Design the upper half of a mower's front axle tube, split at z 0. Origin: the pivot pin's centre; y runs along the axle. 20,000 a year, outdoors.

- Pin: 10 mm, along x, in bushes 58 apart. The axle sinks 3 mm on it, guided by a block 28 (x) x 17 x 42 high.
- Each side: gearmotor 42 mm thick, y 52 to 162; its steel plate, 49.6 square and 2.66 thick, at y 162; bearing 32 x 9 at 172; seal 32 x 6 at 183.
- Body's floor: z 37. Springs 16 mm wide stand at y ±75, z 27. Buffers 12 x 6 stand at y ±99; squeeze them 1.2 before a hard stop at 3° of rock.
- Two magnets, 6 x 3, centred at x 3, z 55, in a well 12.6 x 22 that ends at z 59.5; the way up is 23 wide.
- Motor plugs need 16 mm at y ±32.

One wheel, at y 223, may take the mower's whole 141 N.

Everything has to drop in from the open side, so the half is a trough with its seats moulded in, and closes on flanges with 16 screws. Glass-filled nylon gives the stiffness. The tube has a radius of 25.5 mm and 3 mm walls; with 141 N on one wheel, the axle rocks until that side's cup lands, 124 mm from the wheel, and its plain part sees at most 141 x 124 / 5,130 = 3.4 MPa once both halves are joined. The plug holes raise that, so they need a load test.

The seats leave 0.35 mm along each bearing and over each plate. Otherwise the halves could pinch a plate and stay open at the flange.

In the middle, the pin's slot and the block's way reach 3 mm further up for the drop. A slim mast, 8.5 mm square at its tip, holds the magnets at the right height, and its foot is cored to avoid a thick section.

Round each buffer stands a cup whose sloped rim lands flat on the floor at 3°, after the rubber has given 1.2 mm. Spigots centre the springs.

The model, in build123d:

```python
"""Axle top."""

import math
from build123d import *

WALL = 3  # tube, flanges and seats
THIN = 2.2  # floor under the magnets
DRAFT = 1
BLEND = 1.5
THIN_BLEND = 1.1
ROOT = 0.8
BIG, SMALL = 4.2, 2.9  # thread-forming screws
PILOT = {BIG: 3.3, SMALL: 2.3}
BOSS = {BIG: 8.4, SMALL: 6.2}
SIDES = (-1, 1)  # left, right
WHEEL_R = 115
AXLE_Z = WHEEL_R  # the pivot over the ground, from which TUNNEL_Z, ROCK_SPRING_Z and AXLE_MAGNET count too; the part's origin is the pivot
MAGNET_D, MAGNET_H = 6, 3
TUNNEL_Z = 152
WHEEL_WAY = (0, 32)
PLUG_HOLE = 16
AXLE_R, AXLE_END, AXLE_FLANGE, ROCK = 25.5, 192, 34, 3  # the wheel arches leave room for no more rock
GEARMOTOR_D = 42
GEARMOTOR_FACE = 162
WHEEL_BEARING, WHEEL_BEARING_AT, WHEEL_SEAL_AT = (15, 32, 9), 172, 183
AXLE_ROOM = 0.35  # the halves leave it along each bearing and over each motor plate
AXLE_SCREWS = [(30, 40), (30, 92), (30, 144), (24.5, 184)]
PLATE = 2.66
MOTOR_PLATE = 49.6
PIVOT_D = 10
PIVOT_HALF = 28.7
BUFFER_Y, BUFFER, BUFFER_SQUEEZE, BUFFER_CUP = 99, (12, 6), 1.2, (13.4, 18)  # the cup round each buffer is the hard stop
ROCK_SPRING_Y, ROCK_SPRING_Z, ROCK_SPRING_D, ROCK_WIRE = 75, (142, 164), 16, 1.25  # two springs keep the body upright on the axle, but can't raise it off the pivot
AXLE_DROP, PIVOT_SLOT = 3, 10.2  # the axle sinks on its pin before either wheel leaves the ground; the width of its slot
SLIDER = (28, 17, 42)
SLIDER_DRAFT = 0.6
SLIDER_PLAY, SLIDER_ROOM, SLIDEWAY_WALL = 0.2, 0.8, 2.5  # its way in the axle: play on each side, room at each end for the gate's mark
AXLE_MAGNET, MAST = (3, 170), 8.5  # x, z: two magnets lie on edge in a square mast, half the drop over the Hall latches


def tan(degrees):
    return math.tan(math.radians(degrees))


def oblong(x0, x1, y0, y1, radius=0):
    return [(x0, y0, radius), (x1, y0, radius), (x1, y1, radius), (x0, y1, radius)]


def patch(at, size, radius=0):
    return oblong(at[0] - size[0] / 2, at[0] + size[0] / 2, at[1] - size[1] / 2, at[1] + size[1] / 2, radius)


def outline(corners, z=0, grow=0):
    """The lines and arcs round corners (x, y, radius), moved outward by grow."""
    points = [Vector(c[0], c[1], z) for c in corners]
    hand = math.copysign(1, sum(a.cross(b).Z for a, b in zip(points, points[1:] + points[:1])))
    arcs = []
    for k, (here, corner) in enumerate(zip(points, corners)):
        come, go = (here - points[k - 1]).normalized(), (points[(k + 1) % len(points)] - here).normalized()
        turn = math.atan2(come.cross(go).Z, come.dot(go))
        here += Vector(come.Y + go.Y, -come.X - go.X) * (hand * grow / (1 + come.dot(go)))
        radius = max(corner[2] + grow * hand * math.copysign(1, turn), 0.4) if corner[2:] and corner[2] else 0
        back = radius * math.tan(abs(turn) / 2)
        arcs.append((here - come * back, here + (go - come).normalized() * radius * (1 / math.cos(turn / 2) - 1), here + go * back) if radius else (here,))
    edges = []
    for arc, following in zip(arcs, arcs[1:] + arcs[:1]):
        edges += [Edge.make_three_point_arc(*arc)] if len(arc) == 3 else []
        edges.append(Edge.make_line(arc[-1], following[0]))
    return edges


def between(*levels):
    """The solid ruled through outlines."""
    walls = []
    for a, b in (pair for near, far in zip(levels, levels[1:]) for pair in zip(near, far)):
        flat = a.geom_type == GeomType.LINE and (a % 0 - b % 0).length < 1e-7
        walls.append(Face(Wire.make_polygon([a @ 0, a @ 1, b @ 1, b @ 0])) if flat else Shell.make_loft([Wire([a]), Wire([b])], True).face())
    return Solid(Shell([Face(Wire(levels[0])), *walls, Face(Wire(levels[-1]))]))


def prism(corners, z0, z1, draft=DRAFT, grow=0):
    """The outline at z0, drawn to z1 and narrowing by the draft."""
    if not draft:
        return Solid.extrude(Face(Wire(outline(corners, z0, grow))), (0, 0, z1 - z0))
    return between(outline(corners, z0, grow), outline(corners, z1, grow - abs(z1 - z0) * tan(draft)))


def post(at, d, z0, z1, draft=DRAFT):
    """A round of diameter d at z0, drawn to z1 and narrowing by the draft."""
    base, height = Plane((at[0], at[1], z0), z_dir=(0, 0, z1 - z0)), abs(z1 - z0)
    return Solid.make_cone(d / 2, d / 2 - height * tan(draft), height, base) if draft else Solid.make_cylinder(d / 2, height, base)


def rod(d, start, end):
    way = Vector(end) - Vector(start)
    return Solid.make_cylinder(d / 2, way.length, Plane(start, z_dir=way))


def brick(x0, x1, y0, y1, z0, z1):
    return Solid.make_box(abs(x1 - x0), abs(y1 - y0), abs(z1 - z0), Plane((min(x0, x1), min(y0, y1), min(z0, z1))))


def turned(profile):
    """The profile (r, z, corner radius) revolved about z."""
    return Solid.revolve(Plane.XZ * Face(Wire(outline(profile))), 360, Axis.Z)


def along(profile, x0, x1, draft=0, grow=0):
    """The front profile (y, z, corner radius) drawn from x0 to x1."""
    return Plane.YZ * prism(profile, x0, x1, draft, grow)


def symmetric(half):
    """A front profile (y, z, corner radius) from its side y >= 0."""
    return [*half, *((-c[0], *c[1:]) for c in reversed(half) if c[0])]


def boss(at, tip, root, size=BIG):
    """A screw boss, widening from its tip."""
    return post(at, BOSS[size], tip, root, -0.6)


def pilot(at, mouth, end, size=BIG):
    return post(at, PILOT[size] + 0.1, mouth, end, 0.55)


def inside_corners(part, least=55):
    """The edges in which two faces meet in a hollow, and turn by so many degrees or more."""
    sides = {}
    for face in part.faces():
        for edge in face.edges():
            sides.setdefault(edge, []).append(face)
    normals = {edge: [face.normal_at(edge @ 0.5) for face in faces] for edge, faces in sides.items() if len(faces) == 2}
    return ShapeList(edge for edge, (a, b) in normals.items() if a.get_angle(b) >= least and a.cross(b).dot(edge % 0.5) < 0)


def roots(part, *levels):
    """The inside corners that lie level at these heights."""
    return inside_corners(part).filter_by(lambda edge: any(abs((edge @ 0.2).Z - z) + abs((edge @ 0.8).Z - z) < 0.01 for z in levels))


def eased(solid, way, radius):
    """The solid with the edges of its end face toward that way rounded."""
    return solid.fillet(radius, max(solid.faces(), key=lambda face: face.normal_at().dot(Vector(way))).edges())


def sided(corners, side):
    return [(c[0], side * c[1], *c[2:]) for c in corners]


def paired(places):
    return [(p[0], side * p[1], *p[2:]) for p in places for side in SIDES]


def quartered(at, centre=(0, 0)):
    return [(centre[0] + a * at[0], centre[1] + b * at[1]) for a in SIDES for b in SIDES]


def about_axle(half):
    """The profile (radius, y) of the side y > 0 and its mirror image, revolved about y."""
    return Rot(X=-90) * turned([(0, half[-1][1]), *half[::-1], *((r, -y) for r, y in half), (0, -half[-1][1])])


def axle_screws():
    return [at for screw in AXLE_SCREWS for at in quartered(screw)]


def pivot_slot(travel, half, grow=0, draft=SLIDER_DRAFT):
    """The pin's way over the joint face, between x = -half and half."""
    wide, top = PIVOT_SLOT / 2 + grow, travel + PIVOT_D / 2 + grow
    narrow = wide - top * tan(draft)
    return along(symmetric([(wide, 0), (narrow, top, narrow - 0.1)]), -half, half)


def slideway(top, grow=0, draft=SLIDER_DRAFT):
    """Closest at the slider's ends."""
    return prism(patch((0, 0), SLIDER[:2], THIN_BLEND), 0, top, draft, SLIDER_PLAY + SLIDER[2] / 2 * tan(SLIDER_DRAFT) + grow)


def slideway_end(travel):
    return SLIDER[2] / 2 + travel + SLIDER_ROOM


def axle_half(travel):
    """The upper half's shape; the lower is turned over. travel: of the pin and its slider into this half."""
    way_end = slideway_end(travel)
    bore, seat, width = AXLE_R - WALL, WHEEL_BEARING[1] / 2, WHEEL_BEARING[2] + AXLE_ROOM
    face, at, seal = GEARMOTOR_FACE, WHEEL_BEARING_AT - AXLE_ROOM / 2, WHEEL_SEAL_AT
    pockets = [oblong(-MOTOR_PLATE / 2, MOTOR_PLATE / 2, min(k * (face - 6), k * (face + 7)), max(k * (face - 6), k * (face + 7)), 1) for k in SIDES]
    cradle = [(bore, 60), (GEARMOTOR_D / 2 + 0.1, 61), (GEARMOTOR_D / 2 + 0.1, 65), (bore, 66)]
    with BuildPart() as half:
        add(about_axle([(AXLE_R, face + 8), (seat + WALL, WHEEL_BEARING_AT + 3), (seat + WALL, AXLE_END - 0.6), (seat - 3, AXLE_END)]) & brick(-50, 50, -200, 200, 0, 50))
        add([prism(pocket, 0, MOTOR_PLATE / 2 + WALL, 0.6, WALL + 0.3) for pocket in pockets])
        add([prism(sided([(-AXLE_FLANGE - 0.5, 30, 4), (AXLE_FLANGE + 0.5, 30, 4), (AXLE_FLANGE + 0.5, 170, 10), (29, 190, 4), (-29, 190, 4), (-AXLE_FLANGE - 0.5, 170, 10)], k), 0, WALL) for k in SIDES])
        fillet(roots(half.part, WALL).filter_by(lambda edge: edge.length > 100), BLEND)
        add([pivot_slot(travel, PIVOT_HALF, WALL), eased(slideway(way_end + SLIDEWAY_WALL, SLIDEWAY_WALL), (0, 0, 1), SLIDEWAY_WALL)])
        add(about_axle([*cradle, (bore, face + 6), (seat - 2, at - 2), (seat - 2, at), (seat, at), (seat, at + width), (seat - 2, at + width), (seat - 2, seal), (seat, seal),
                        (seat, seal + 6), (seat - 2.5, seal + 6), (seat - 2.5, AXLE_END + 1)]), mode=Mode.SUBTRACT)
        add(slideway(AXLE_R, SLIDEWAY_WALL, -SLIDER_DRAFT) & rod(AXLE_R + bore, (0, -AXLE_R, 0), (0, AXLE_R, 0)))
        fillet(inside_corners(half.part).filter_by(lambda edge: abs((edge @ 0.5).Y) < SLIDER[1] and math.hypot((edge @ 0.5).X, (edge @ 0.5).Z) < bore + 0.1), ROOT)
        add([pivot_slot(travel, 40), eased(slideway(way_end), (0, 0, 1), ROOT)], mode=Mode.SUBTRACT)
        add([prism(pocket, 0, MOTOR_PLATE / 2 - 1.5, 0.6, 0.35) for pocket in pockets], mode=Mode.SUBTRACT)
        add([brick(-MOTOR_PLATE / 2 - 0.1, MOTOR_PLATE / 2 + 0.1, k * (face - 0.05), k * (face + PLATE + 0.05), MOTOR_PLATE / 2 - 1.5, MOTOR_PLATE / 2 + AXLE_ROOM) for k in SIDES], mode=Mode.SUBTRACT)
    return half.part


def buffer_pad():
    """Height over the axis of the pad whose buffer the body's floor squeezes at the end of the rock."""
    return (TUNNEL_Z - AXLE_Z + BUFFER_SQUEEZE - BUFFER_Y * math.sin(math.radians(ROCK))) / math.cos(math.radians(ROCK)) - BUFFER[1]


def buffer_cup(side):
    """Its rim lands flat on the body's floor."""
    at, landing = (0, side * BUFFER_Y), Rot(X=-side * ROCK) * brick(-30, 30, -150, 150, TUNNEL_Z - AXLE_Z, 60)
    return post(at, BUFFER_CUP[1] + 0.4, AXLE_R - 2.5, 40).cut(post(at, BUFFER_CUP[0], buffer_pad(), 40, -DRAFT), landing)


def axle_ways(d):
    """On top they pass the motors' plugs and leads; below they drain the tube."""
    return [post(at, d, 15, 30, 0) for at in paired([WHEEL_WAY])]


mast, crest = (AXLE_MAGNET[0], 0), AXLE_MAGNET[1] + MAGNET_D / 2 - AXLE_Z
with BuildPart() as top:
    add(axle_half(AXLE_DROP))
    add(prism(patch(mast, (MAST, MAST), BLEND), crest, AXLE_R + 1, -0.6))
    fillet(roots(top.part, slideway_end(AXLE_DROP) + SLIDEWAY_WALL), THIN_BLEND)
    add([prism(patch(mast, (2 * MAGNET_H, MAGNET_D), 0.4), crest - MAGNET_D, crest, -0.6, 0.05), post(mast, MAST / 2, crest - MAGNET_D - THIN, AXLE_R - WALL, -0.6)], mode=Mode.SUBTRACT)
    add([boss(at, 12, 1) for at in axle_screws()] + [buffer_cup(side) for side in SIDES])
    for at in paired([(0, ROCK_SPRING_Y)]):  # a spring's seat and spigot
        seat = ROCK_SPRING_Z[0] - AXLE_Z
        add([post(at, ROCK_SPRING_D + 1, seat, AXLE_R - 2, -3), post(at, ROCK_SPRING_D - 2 * ROCK_WIRE - 0.5, seat, seat + 3, 6)])
        add(post(at, 7, seat + 3, AXLE_R, 3), mode=Mode.SUBTRACT)
    add([pilot(at, 0, 12) for at in axle_screws()] + axle_ways(PLUG_HOLE), mode=Mode.SUBTRACT)

result = top.part
```
